- Carries the rotor of a drone's outrunner motor in two bearings and passes the propeller's lift to them.
- Datum: lower face of the lower bearing; up is positive, mm.
- Bearings: 12 bore, 6 wide, at 0 to 6 and 11 to 17.
- Rotor bell: 12 bore, from 17 to 27. The propeller's hub sits on top of it and has a ø14 locating pocket, 6 deep.
- Below the lower bearing: a 0.5 shim, then a circlip DIN 471 12 x 1. A fixed floor lies at −4.8.
- Lift: 60 N upward, from hub to bell. The motor's torque goes from bell to hub directly.
- Up to 3,200 rpm, in rain.
- 480 a year.

The lift tries to pull the bell up off the bearings, so I want a solid stop at each end. A head, 13.96 mm across and 2.5 mm high, sits on the bell and also centres the hub in its pocket. At the bottom, a groove for the circlip passes the lift through the shim to the lower bearing. No press fit has to carry thrust.

I turn it from stainless 303, as rain reaches it, and grind the seats. Under the bearings it is 11.98 mm, with room for retaining compound. In the bell it is 12.04 mm, a press fit.

A 9 mm bore from below removes about 15 g. It is blind, so rain can't run down through it. The groove leaves 40 mm² of metal, and 60 N there is 1.5 MPa. The lower end stops 1.3 mm above the fixed floor.

The model, in build123d:

```python
"""Motor shaft. Z is up; the brief's datum, the lower face of the lower bearing, lies at z = 16."""

import functools
import math
from build123d import *

HUB_Z = 43
JOURNAL, PRESS_SEAT = 11.98 / 2, 12.04 / 2  # room for retaining compound in the bearings, tight in the bell
SHAFT_OUT = [(5.6, 12.5), (JOURNAL, 13.2), (JOURNAL, 14.4), (5.75, 14.4), (5.75, 15.5), (JOURNAL, 15.5), (JOURNAL, 33), (PRESS_SEAT, 33.2), (PRESS_SEAT, HUB_Z),
             (6.98, HUB_Z), (6.98, 45), (6.5, 45.5)]  # DIN 471 groove
SHAFT_BORE, SHAFT_BORE_END = 9, 41  # blind, so that no rain runs down it


def tan(degrees):
    return math.tan(math.radians(degrees))


def turned(outside, inside=()):
    """A profile revolved about Z; without an inside it is solid."""
    back = list(reversed(inside)) or [(0, z) for r, z in (outside[-1], outside[0]) if r]
    with BuildPart() as piece:
        with BuildSketch(Plane.XZ):
            Polygon(*outside, *back, align=None)
        revolve(axis=Axis.Z)
    return piece.part


@functools.cache
def make_motor_shaft():
    return turned(SHAFT_OUT, [(SHAFT_BORE / 2, SHAFT_OUT[0][1]), (SHAFT_BORE / 2, SHAFT_BORE_END), (0, SHAFT_BORE_END + SHAFT_BORE / 2 / tan(59)), (0, SHAFT_OUT[-1][1])])


result = make_motor_shaft()
```
